- Guides one end of an air actuator's sliding rod, so that the rod never touches aluminium.
- Rod: 7.84 mm diameter, anodised, stroke 0.8 mm, 10 million cycles, side load small.
- Pocket, measured from its mouth: 11.0 mm bore, 4.5 mm deep, with a groove of 11.5 mm diameter from 0.8 to 1.9 mm. Behind it the metal bore is 8.2 mm.
- The rod enters from either end at assembly. At one of the two bushings it comes in from the mouth with an O-ring fitted, about 8.6 mm across, which must pass through uncut.
- Between 0 and 110 °C in service, baked at 200 °C. It must not work loose after years of heat, and must not seize on the rod.
- Two per valve, 6,000 a year.

Millions of short strokes and a 200 °C bake suit carbon-filled PTFE, turned from rod.

The outside is 11.08 mm, a press fit of 0.08 mm. PTFE creeps, so that grip fades with heat. A barb therefore flares to 11.4 mm over the last 1 mm. It squeezes through the mouth and opens in the groove, where its flat end catches. The narrow end goes in first and is chamfered. The length of 3.7 mm fills the pocket from the groove's edge to the floor.

Pressing in closes the bore by about 0.1 mm, so it is turned to 8.06 mm and ends near 7.95. The rod then has roughly 0.1 mm of play. That is well below the 0.36 mm at the metal bore, so the plastic touches first, and some play remains when the PTFE swells hot. A 0.7 mm taper at the barbed end and a 0.3 mm chamfer at the other lead the rod in. The taper opens to about 8.7 mm, so it also takes in the rod's O-ring and squeezes it gently.

The part in FreeCAD (millimetres):

```python
"""Bushing. Z = 0 is the barbed end, 0.8 mm inside the pocket's mouth; Z runs toward the pocket's floor."""

import FreeCAD as App
import Part
from FreeCAD import Vector

EDGE = 0.3  # broken edges
LEAD = 0.7  # length of the taper that leads in the rod and its O-ring
BUSH_OD = 11
BUSH_L = 3.7
BUSH_GRIP = 0.08
BUSH_ID = 8.06  # closes by its grip when pressed in
BARB_D = 11.4
BARB_L = 1

r_out = (BUSH_OD + BUSH_GRIP) / 2
r_in = BUSH_ID / 2

# half section, up the bore and down the outside
profile = Part.makePolygon([
    Vector(r_in + LEAD / 2, 0, 0),
    Vector(r_in, 0, LEAD),
    Vector(r_in, 0, BUSH_L - EDGE),
    Vector(r_in + EDGE, 0, BUSH_L),
    Vector(r_out - EDGE, 0, BUSH_L),
    Vector(r_out, 0, BUSH_L - EDGE),
    Vector(r_out, 0, BARB_L),
    Vector(BARB_D / 2, 0, 0),
    Vector(r_in + LEAD / 2, 0, 0),
])
bushing = Part.Face(profile).revolve(Vector(0, 0, 0), Vector(0, 0, 1), 360)

result = bushing
Part.show(result)
```
